Needed: the right-hand wall of a racing quadcopter's body, 200 a year. It is lowered over finished wiring and helps to clamp two arms.

Origin: craft centre, lower plate's upper face; x nose, y left, z up, mm.

- Upper plate at z = 11.4. Plate edge: (±28.2, -24.5), (±42.2, -33), (±67.2, -24.3).
- End walls start at x = ±67.4.
- Arms 3 thick, 21 wide at the root, lie on the lower plate. They run from motors at (±77.5, -99), 20° off the y axis, and end 91.5 from the motor.
- M3 clamp bolts, up to 830 N each: (±45.0, -27.3). Arm nuts: (±53.1, -14.5), bolt tips at z = 8.5.
- Controllers on the arms, 13.2 wide, top at z = 8.7, end 70.5 from the motor; their wires run inward along the arm.
- USB socket mouth: x = 1, y = -23.8, on a 12 wide board tab, underside z = 3.
- Receiver side: y = -10.5, x 49.5 to 85.5.
- Dry outdoor use, with crashes.

The bolts must grip the arms, not the wall. Each 3 mm arm sits in a recess 2.8 mm deep, with 0.4 mm of play round it, so the piece stops 0.2 mm above the lower plate.

Everything that must pass over wires or nuts is open below. An 8 x 10 mm room takes each arm nut at any angle, under a 1.4 mm roof. A 6.4 mm wide channel takes the wires. Outside the wall, a hood with 1.4 mm walls covers the controller's inner end; it narrows from 20.6 mm at the arm to 15.2 mm at the top.

The wall is 2.4 mm thick, with gussets from the waist to the arm seats. A 13 x 7.4 mm window clears the board tab and leaves the USB socket flush. Seven shallow notches run along the waist's lower edge.

It is printed in PETG, top face down, so the recesses open upward. Only the window's sill is a bridge, and its chamfered corners shorten the span.

CAD program (FreeCAD, mm):

```python
"""Right spacer."""

import math

import FreeCAD as App
import Part
from FreeCAD import Vector

MOTOR_X, MOTOR_Y = 77.5, 99  # 6 inch propellers pass each other too
ARM_SWEEP = 20
PLATE_QUARTER = [(91.4, 0), (87.6, 22.8), (67.2, 24.3), (42.2, 33), (28.2, 24.5)]
PLATE_CORNER_R = 2
ARM_T = 3
ROOT_OUTER_U, ROOT_INNER_U, ROOT_END_U, ROOT_V = -78.5, -87.7, -91.5, 6
ARM_HALF = [(15, 7.5, 5), (6, 12.2, 12), (-8.5, 12.2, 8), (-14.5, 8.2, 4), (ROOT_END_U, 10.5, 5.5)]  # u, v, corner radius
SPACER_H, SPACER_INSET, SPACER_WALL = 11.4, 0.7, 2.4
SEAM_X, SEAM_GAP = PLATE_QUARTER[2][0], 0.4
PRINT_HOLE, BOSS_R, ARM_PLAY = 3.4, 3.6, 0.4
SEAT_W = 25
SEAT_PINCH = 0.2  # the side walls stop short of the bottom plate, so that the long bolts clamp the arms
NUT_ROOM = (8, 10)  # clears the tightened M3 nut of an arm, however its flats stand
HOOD_U, HOOD_FOOT, HOOD_TOP, HOOD_WALL = (-75.4, -65), 20.6, 15.2, 1.4
WIRE_WAY = 6.4
USB_X, USB_WINDOW_Z, USB_WINDOW = 1, 6.3, (13, 7.4)
NOTCH, NOTCH_PITCH, NOTCH_COUNT = (4.5, 1.4), 7.9, 7
EDGE = 0.3
UP = Vector(0, 0, 1)


def arm_place(corner):
    """An arm's own frame: on the motor axis, with x pointing outward along the arm."""
    sx, sy = corner
    return App.Placement(Vector(sx * MOTOR_X, sy * MOTOR_Y, 0), App.Rotation(UP, sy * (90 - sx * ARM_SWEEP)))


def on_arm(corner, u, v):
    return arm_place(corner).multVec(Vector(u, v, 0))


def waist(corner):
    """The sign of v on the side of an arm that faces the waist."""
    return corner[0] * corner[1]


def with_neighbours(points):
    return zip(points[-1:] + points[:-1], points, points[1:] + points[:1])


def polygon(points):
    return Part.Face(Part.makePolygon(points + points[:1]))


def rounded_polygon(points, radii):
    arcs = []
    for (before, point, after), r in zip(with_neighbours(points), radii):
        a, b = (before - point).normalize(), (after - point).normalize()
        half = a.getAngle(b) / 2
        reach = r / math.tan(half)
        middle = (a + b).normalize() * (r / math.sin(half) - r)
        arcs.append((point + a * reach, point + middle, point + b * reach))
    edges = []
    for previous, arc in zip(arcs[-1:] + arcs[:-1], arcs):
        edges.append(Part.LineSegment(previous[2], arc[0]).toShape())
        edges.append(Part.Arc(*arc).toShape())
    return Part.Face(Part.Wire(edges))


def body_outline(inset=0):
    front = [(x, -y) for x, y in PLATE_QUARTER[:0:-1]] + PLATE_QUARTER
    points = [Vector(x, y, 0) for x, y in front + [(-x, -y) for x, y in front]]
    corners = []
    for before, point, after in with_neighbours(points):
        n1 = UP.cross((point - before).normalize())  # the inward normals of both sides
        n2 = UP.cross((after - point).normalize())
        corners.append(point + (n1 + n2) * (inset / (1 + n1.dot(n2))))
    return rounded_polygon(corners, [PLATE_CORNER_R] * len(corners))


def arm_outline():
    corners = [(u, -v, r) for u, v, r in ARM_HALF[::-1]] + ARM_HALF
    return rounded_polygon([Vector(u, v, 0) for u, v, r in corners], [r for u, v, r in corners])


def short_bolt_place(corner):
    """The arm's inner bolt, across the diagonal from its long one."""
    return arm_place(corner) * App.Placement(Vector(ROOT_INNER_U, -waist(corner) * ROOT_V, 0), App.Rotation())


def make_hood(wall):
    """A hood across its arm, less the wall: it stands on the arm and ends flush with the spacer's top."""
    lean = (HOOD_FOOT - HOOD_TOP) / 2 / (SPACER_H - ARM_T)
    foot, top, height = HOOD_FOOT / 2 - wall, HOOD_TOP / 2 - wall + lean * wall, SPACER_H - wall
    section = [(-foot, ARM_T), (foot, ARM_T), (top, height), (-top, height)]
    return polygon([Vector(HOOD_U[0], v, z) for v, z in section]).extrude(Vector(HOOD_U[1] - HOOD_U[0], 0, 0))


def placed(shape, places):
    return [shape.transformed(place.toMatrix()) for place in places]


side = -1

corners = [(1, side), (-1, side)]
arms, nuts = [arm_place(c) for c in corners], [short_bolt_place(c) for c in corners]
full_height = UP * SPACER_H
outer = body_outline(SPACER_INSET).extrude(full_height)
inner = body_outline(SPACER_INSET + SPACER_WALL).extrude(full_height)
root = arm_outline()
seat_u, (waist_x, waist_y), (_, root_v, root_r) = ROOT_OUTER_U - BOSS_R, PLATE_QUARTER[-1], ARM_HALF[-1]

# seat blocks
seat = Part.makeBox(HOOD_U[1] - seat_u, SEAT_W, SPACER_H, Vector(seat_u, -SEAT_W / 2, 0))
blocks = placed(seat, arms) + placed(root.extrude(full_height), arms)
for c in corners:  # gussets from the waist to the seats
    tips = [Vector(c[0] * waist_x, side * (waist_y - SPACER_INSET - SPACER_WALL), 0)]
    tips += [on_arm(c, u, waist(c) * ROOT_V) for u in (ROOT_END_U, HOOD_U[1])]
    blocks.append(polygon(tips).extrude(full_height))
spacer = outer.cut(inner).multiFuse(blocks).removeSplitter().common(outer)
spacer = spacer.common(Part.makeBox(
    2 * SEAM_X - SEAM_GAP, MOTOR_Y, SPACER_H - SEAT_PINCH,
    Vector(SEAM_GAP / 2 - SEAM_X, min(0, side * MOTOR_Y), SEAT_PINCH)))

for hood, tunnel in zip(placed(make_hood(0), arms), placed(make_hood(HOOD_WALL), arms)):
    spacer = spacer.fuse(hood).removeSplitter().cut(tunnel)

# recesses for the arm roots, square at their inner ends
root_end = polygon([
    Vector(ROOT_END_U, -root_v, 0), Vector(ROOT_END_U + root_r, -root_v, 0),
    Vector(ROOT_END_U + root_r, root_v, 0), Vector(ROOT_END_U, root_v, 0)])
recess = root.makeOffset2D(ARM_PLAY).extrude(UP * ARM_T)
recess = recess.fuse(root_end.makeOffset2D(ARM_PLAY).extrude(UP * ARM_T)).removeSplitter()
for tool in placed(recess, arms):
    spacer = spacer.cut(tool)

nut_room = Part.makeBox(*NUT_ROOM, SPACER_H - HOOD_WALL, Vector(-NUT_ROOM[0] / 2, -NUT_ROOM[1] / 2, 0))
wire_way = Part.makeBox(HOOD_U[1] - ROOT_END_U, WIRE_WAY, SPACER_H - HOOD_WALL, Vector(ROOT_END_U, -WIRE_WAY / 2, 0))
for tool in placed(nut_room, nuts) + placed(wire_way, arms):
    spacer = spacer.cut(tool)
for v in (-ROOT_V, ROOT_V):
    hole = Part.makeCylinder(PRINT_HOLE / 2, SPACER_H, Vector(ROOT_OUTER_U, v, 0))
    for tool in placed(hole, arms):
        spacer = spacer.cut(tool)

for i in range(NOTCH_COUNT):
    x = (i - (NOTCH_COUNT - 1) / 2) * NOTCH_PITCH
    spacer = spacer.cut(Part.makeBox(
        NOTCH[0], waist_y, NOTCH[1], Vector(x - NOTCH[0] / 2, min(0, side * waist_y), 0)))
if side < 0:
    left, right = USB_X - USB_WINDOW[0] / 2, USB_X + USB_WINDOW[0] / 2
    sill, top = USB_WINDOW_Z - USB_WINDOW[1] / 2, USB_WINDOW_Z + USB_WINDOW[1] / 2
    bevel = 2 * EDGE  # the sill is printed as a bridge
    window = polygon([
        Vector(left, 0, top), Vector(left, 0, sill + bevel), Vector(left + bevel, 0, sill),
        Vector(right - bevel, 0, sill), Vector(right, 0, sill + bevel), Vector(right, 0, top)])
    spacer = spacer.cut(window.extrude(Vector(0, side * waist_y, 0)))

result = spacer.removeSplitter()
Part.show(result)
```
